This is the floor of an open battery cage under a drone, and the load hook hangs from it. Datum: its centre, x sideways, y forward. The cage's sides stand 198 mm apart. Rails under the edges have M3 threads at x = ±94, y = -60, 0 and 60. The hook has M3 threads at x = ±28, y = ±12, and carries 12 kg at x = 20. Two packs, each 96 × 216 × 120 mm and 5.9 kg, lie at x = ±49 on 2 mm rubber pads, which are 18 mm wide and centred at x = ±28 and ±86. They slide in from the rear many times a day and warm up in use. A strap 20 mm wide and 1.5 thick goes round each pack and the floor at x = ±64. A 10 mm cross rail stands on the front, centred at y = 118. Allow for 2 g. Yearly need: 300.

A flat plate does it all, so the tray is routed from 3 mm 7075 sheet and anodised; 300 a year don't call for a press tool.

It measures 198 × 248 mm, which fills the cage's width and reaches under the front rail. It spans between the rails. At 2 g, packs and hook load together bend it with about 15 N m at the hook's screws. Even if only 80 mm of its width carried that, less two screw holes, the stress would be about 150 MPa against some 500.

All ten screw holes are countersunk from above, so no head stands up to catch a sliding pack.

Four slots of 24 × 4 mm lie at y = ±108.75, exactly where the straps come down the packs' ends, so they pull straight and can't wander. Eighteen slots of 14 × 8 mm under the packs let warm air out and save weight. They run sideways, along the span, so each takes only 8 mm from the section that bends.

They lie at x = ±45, 2 mm clear of the straps and 1 mm clear of the inner pads. Slots of 28 × 8 mm at x = ±64 would hardly vent: the straps pass under the floor there and would cover the middle 20 mm of every slot, about three quarters of its opening. The shorter slots have about twice the free opening. Even the full 15 N m there, on 80 mm of width less 32 mm of slots, would give only about 210 MPa.

The model, in build123d:

```python
"""Battery tray."""

from collections import namedtuple
from build123d import *

UP = (0, 0, 1)
DOWN = (0, 0, -1)
SIDES = (1, -1)
CORNERS = [(1, 1), (-1, 1), (-1, -1), (1, -1)]
STANDING = (Align.CENTER, Align.CENTER, Align.MIN)
PITCH = {3: 0.5, 4: 0.7, 5: 0.8, 6: 1.0}
CLEAR = {3: 3.4, 4: 4.5, 5: 5.5}
SINK_D = 6.8  # takes the head of ISO 10642 M3
Drilled = namedtuple("Drilled", "at along d depth kind", defaults=["plain"])  # kind: plain, sink, ream, tap, blind tap
SHEET = 3
CAGE_X = 99
TRAY_HALF = 124
RAIL = 10
RAIL_UP_YS = (-60, 0, 60)
RAIL_X = CAGE_X - RAIL / 2
PACK = (96, 216, 120)
STRAP_X = 64
STRAP_T = 1.5
STRAP_SLOT = (24, 4)
VENT, VENT_XS, VENT_YS = (14, 8), (-45, 45), (-80, -60, -40, -20, 0, 20, 40, 60, 80)  # between the straps and the inner pads
HOOK_SCREW = (28, 12)


def toward(at, way):
    """A place whose z points along way."""
    return Plane(origin=tuple(at), z_dir=tuple(way)).location


def drill(holes):
    """The holes as a solid, to be cut from the piece being built. A blind thread's core runs on for three pitches."""
    with BuildPart(mode=Mode.PRIVATE) as tools:
        for hole in holes:
            with Locations(toward(hole.at, hole.along)):
                Cylinder(hole.d / 2, hole.depth, align=STANDING)
                if hole.kind == "blind tap":
                    Cylinder((hole.d - PITCH[hole.d]) / 2, hole.depth + 3 * PITCH[hole.d], align=STANDING)
                if hole.kind == "sink":
                    Cone(SINK_D / 2, hole.d / 2, (SINK_D - hole.d) / 2, align=STANDING)
    return tools.part


def sheet_holes(places, d=CLEAR[3], kind="plain", below=False):
    return [Drilled((*p, 0 if below else SHEET), UP if below else DOWN, d, SHEET, kind) for p in places]


RAIL_SCREWS = [(s * RAIL_X, y) for s in SIDES for y in RAIL_UP_YS]
HOOK_SCREWS = [(i * HOOK_SCREW[0], j * HOOK_SCREW[1]) for i, j in CORNERS]
BATTERY_TRAY_HOLES = sheet_holes(RAIL_SCREWS + HOOK_SCREWS, kind="sink")

with BuildPart() as tray:
    with BuildSketch():
        RectangleRounded(2 * CAGE_X, 2 * TRAY_HALF, 8)
        with GridLocations(2 * STRAP_X, PACK[1] + STRAP_T, 2, 2):
            SlotOverall(*STRAP_SLOT, mode=Mode.SUBTRACT)
        with Locations(*[(x, y) for x in VENT_XS for y in VENT_YS]):
            SlotOverall(*VENT, mode=Mode.SUBTRACT)
    extrude(amount=SHEET)
    add(drill(BATTERY_TRAY_HOLES), mode=Mode.SUBTRACT)

result = tray.part
```
